One part should hold both monitor and keyboard beside the robot. Datum: the stand's pivot axis at the top of its arm; y negative toward the operator, z up.

- It is screwed to a block, 60 mm wide and from z 0 to 32, with its face at y −15.5: M4 at x ±9, z 7 and 25. The arm's front is at y −12.5, down to z −25.
- Monitor: 2.8 kg, VESA 100, leaning back 13°, mount centred near y 8, z 170.
- Keyboard tray: underside at z −118, with M4 studs pointing down at x ±50, y −140 and −245. Tray and keyboard weigh 1.8 kg.

An operator may lean on the tray with 150 N at y −304. Some spring is acceptable, but no permanent bend. Finish to match a painted machine. 300 a year.

A single strip of S355, laser-cut and bent three times, joins all three places without a weld. From the block it leans back 13° for the monitor. Below, it bends forward by 39°, clear of the arm, then by 51° into a level foot under the tray. The strip is 142 mm wide, which leaves 21 mm outside the centres of the monitor's holes.

The leaning operator sets the thickness. At the block's lower edge the moment is 150 × 286.5 = 43 N·m. The block backs only 60 mm of the strip, and its screws sit near the middle, so I count 60 × 4 mm. That gives 269 MPa, or about 300 MPa with the weights, against a yield of 355 MPa. The strip springs back, but with little to spare, so the first stand should be tried with 150 N at y −304.

The tray's edge droops about 13 mm under that load, most of it from the sloping part and about 2 mm because the block holds only the middle of the strip. With 3 mm plate it would be 31 mm. I accept the 13 mm, since ordinary typing moves it by less than 1 mm. Bends have a 4 mm inside radius.

The model, in build123d:

```python
"""Stand plate."""

import math
from build123d import *

def grid(us, vs):
    return [(u, v) for u in us for v in vs]


def pair(half, middle=0):
    return (middle - half, middle + half)


CLEAR = {3: 3.4, 4: 4.5, 5: 5.5, 6: 6.6, 8: 9, 12: 13}
SHEET = 1.5
SWIVEL = (60, 31, 32)
STAND_W, STAND_T, STAND_LEG, MONITOR_LEAN = 142, 4, 190, 13
STAND_FACE = -SWIVEL[1] / 2 - STAND_T
STAND_KNEE, STAND_NECK, STAND_FOOT = -7, 53, (-260, -108)
STAND_SCREWS = grid(pair(9), (7, 25))
MONITOR_UP = 120
VESA = grid(pair(50), pair(50))  # VESA 100
KEYBOARD_TRAY_T = 2
KEYBOARD_TRAY_Z = -116
KEYBOARD_STUDS = grid(pair(50), (-245, -140))
FACING = {"+X": Rot(0, 90, 0), "-X": Rot(0, -90, 0), "+Y": Rot(-90, 0, 0), "-Y": Rot(90, 0, 0), "+Z": Rot(0, 0, 0), "-Z": Rot(180, 0, 0)}
CUT = Mode.SUBTRACT
BELOW = (Align.CENTER, Align.CENTER, Align.MAX)


def spots(side, at, points=((0, 0),)):
    k = "XYZ".index(side[1])
    return [Pos(*p[:k], at, *p[k:]) * FACING[side] for p in points]


def span(size):
    """A (from, to) pair, or a width about zero."""
    return sorted(size) if isinstance(size, tuple) else pair(size / 2)


def slots(points, length, width, angle=0):
    with BuildSketch() as sketch:
        with Locations(*points):
            SlotOverall(length, width, rotation=angle)
    return sketch.sketch


def beside(points, t):
    """The line that runs t to the left of a line of points."""
    line = [Vector(*p) for p in points]
    left = [Vector(0, 0, 1).cross(b - a).normalized() for a, b in zip(line, line[1:])]
    return [tuple(p + (m + n) * (t / (1 + m.dot(n))))[:2] for p, m, n in zip(line, left[:1] + left, left + left[-1:])]


def bent(points, t=SHEET, r=None):
    """Section of a bent sheet: the points follow one face, the metal lies to their left; r is the inside radius."""
    other = beside(points, t)
    with BuildSketch() as sketch:
        Polygon(*points, *other[::-1], align=None)
        for a, b, c, inner in zip(points, points[1:], points[2:], other[1:]):
            turns_left = (Vector(*b) - Vector(*a)).cross(Vector(*c) - Vector(*b)).Z > 0
            for corner, outside in ((b, turns_left), (inner, not turns_left)):
                fillet(sketch.vertices().sort_by_distance((*corner, 0))[0], (r or t) + t * outside)
    return sketch.sketch


def along(axis, size, sketch, mode=Mode.ADD):
    """Extrudes a sketch along an axis; the sketch's coordinates are the other two."""
    start, end = span(size)
    plane = {"X": Plane.YZ.offset(start), "Y": Plane.XZ.offset(-end), "Z": Plane.XY.offset(start)}[axis]
    extrude(plane * sketch, end - start, dir=plane.z_dir, mode=mode)


def drilled(side, at, d, depth, points=((0, 0),)):
    with Locations(*spots(side, at, points)):
        Cylinder(d / 2, depth, align=BELOW, mode=CUT)


MONITOR_AT = Pos(0, STAND_FACE, STAND_NECK) * Rot(-MONITOR_LEAN, 0, 0) * Pos(0, 0, MONITOR_UP)

lean, foot = math.radians(MONITOR_LEAN), KEYBOARD_TRAY_Z - KEYBOARD_TRAY_T
tip = (STAND_FACE + STAND_LEG * math.sin(lean), STAND_NECK + STAND_LEG * math.cos(lean))
with BuildPart() as part:
    along("X", STAND_W, bent([tip, (STAND_FACE, STAND_NECK), (STAND_FACE, STAND_KNEE), (STAND_FOOT[1], foot), (STAND_FOOT[0], foot)], STAND_T))
    drilled("-Y", STAND_FACE, CLEAR[4], STAND_T, STAND_SCREWS)
    along("Y", (STAND_FACE, STAND_FACE + STAND_T), slots([(0, STAND_NECK - 11)], 36, 5), CUT)
    drilled("+Z", foot, CLEAR[4], STAND_T, KEYBOARD_STUDS)
    with Locations(*(MONITOR_AT * spot for spot in spots("-Y", 0, VESA))):
        Cylinder(CLEAR[4] / 2, STAND_T, align=BELOW, mode=CUT)

result = part.part
```
